- Makes six "rockets" show in a second colour in the front of a toy's rocket pod. Two pods per toy, so 100,000 a year.
- In front of it lies a face plate: an octagon 28.8 wide and 30 high with corners cut by 5.2, 1.4 mm thick.
- The plate has six holes, 7 mm across, in two rows of three. From its centre they are at x −9.2, 0 and 9.2, and at y 8.95 and −0.25.
- Ribs behind leave 1.55 mm between themselves and the plate's back.
- No load but a poking finger; nothing may fall out.
- Assembled by hand, dropped in together with the plate.

Six loose dots would mean six small parts to place and glue in each pod. I join them on one backing plate, so a single ABS moulding in the second colour fills all the holes at once.

The backing has the same octagon as the face plate, and both drop into the pod as a stack. It is 1.4 mm thick, which leaves 0.15 of play before the ribs. They trap it, so it needs no glue and can't be pushed in.

Each dot is 6.5 mm across at its tip and widens at 8° a side to 6.8 at its root. In a 7 mm hole that leaves 0.1 mm a side, and the taper helps all six find their holes together. The dots are 1.1 mm high, so they end 0.3 below the plate's front, where they don't get scuffed.

The mould parts at the foot of the dots.

The part in build123d (millimetres):

```python
"""Dot insert."""

from math import radians, tan
from build123d import *

PIN_DRAFT = 0.6
TURRET_TOP = 169.5
POD_X = (6, 39)
POD_TOP = 203
POD_MID = (sum(POD_X) / 2, (TURRET_TOP + POD_TOP) / 2)
DOT_D, DOT_PITCH, DOT_ROW_Z = 7, 9.2, 190.6
SIDES = (1, -1)


def octagon(w, h, corner, at=(0, 0)):
    a, b = w / 2, h / 2
    quarter = [(a, corner - b), (a, b - corner), (a - corner, b), (corner - a, b)]
    return [(at[0] + s * x, at[1] + s * y) for s in SIDES for x, y in quarter]


def flip(points, sx=1, sy=1):
    return [(sx * x, sy * y) for x, y in points]


def anticlockwise(points):
    return points if sum(a[0] * b[1] - a[1] * b[0] for a, b in zip(points, points[1:] + points[:1])) > 0 else points[::-1]


def prism(points, z0, z1, lean=0.0, bevel=0.0):
    """The outline at z0, extruded to z1, drafted toward z1 and bevelled there."""
    way = 1 if z1 > z0 else -1
    with BuildPart() as body:
        with BuildSketch(foot := Plane((0, 0, z0), x_dir=(1, 0, 0), z_dir=(0, 0, way))):
            Polygon(*anticlockwise(flip(points, 1, way)), align=None)
        extrude(amount=abs(z1 - z0))
        if lean:
            draft(body.faces().filter_by(Plane.XY, reverse=True), foot, lean)
        if bevel > 0.2:
            chamfer(body.faces().sort_by(Axis.Z)[-(way > 0)].edges(), bevel)
    return body.part


def post(at, d, root, tip, lean=PIN_DRAFT):
    """A boss or core pin that is d across at its tip and thickens toward its root."""
    h, plane = abs(tip - root), Plane((*at, tip), z_dir=(0, 0, root - tip))
    return Solid.make_cone(d / 2, d / 2 + h * tan(radians(lean)), h, plane) if lean else Solid.make_cylinder(d / 2, h, plane)


POD_W, POD_H = POD_X[1] - POD_X[0], POD_TOP - TURRET_TOP
FACE_T = 1.4
DOTS = [(i * DOT_PITCH, DOT_ROW_Z - POD_MID[1] + s * DOT_PITCH / 2) for i in (-1, 0, 1) for s in SIDES]
FACE = octagon(POD_W - 4.2, POD_H - 3.5, 5.2)

with BuildPart() as insert:
    add(prism(FACE, 0, -FACE_T))
    add([post(at, DOT_D - 0.5, 0, FACE_T - 0.3, 8) for at in DOTS])

result = insert.part
```
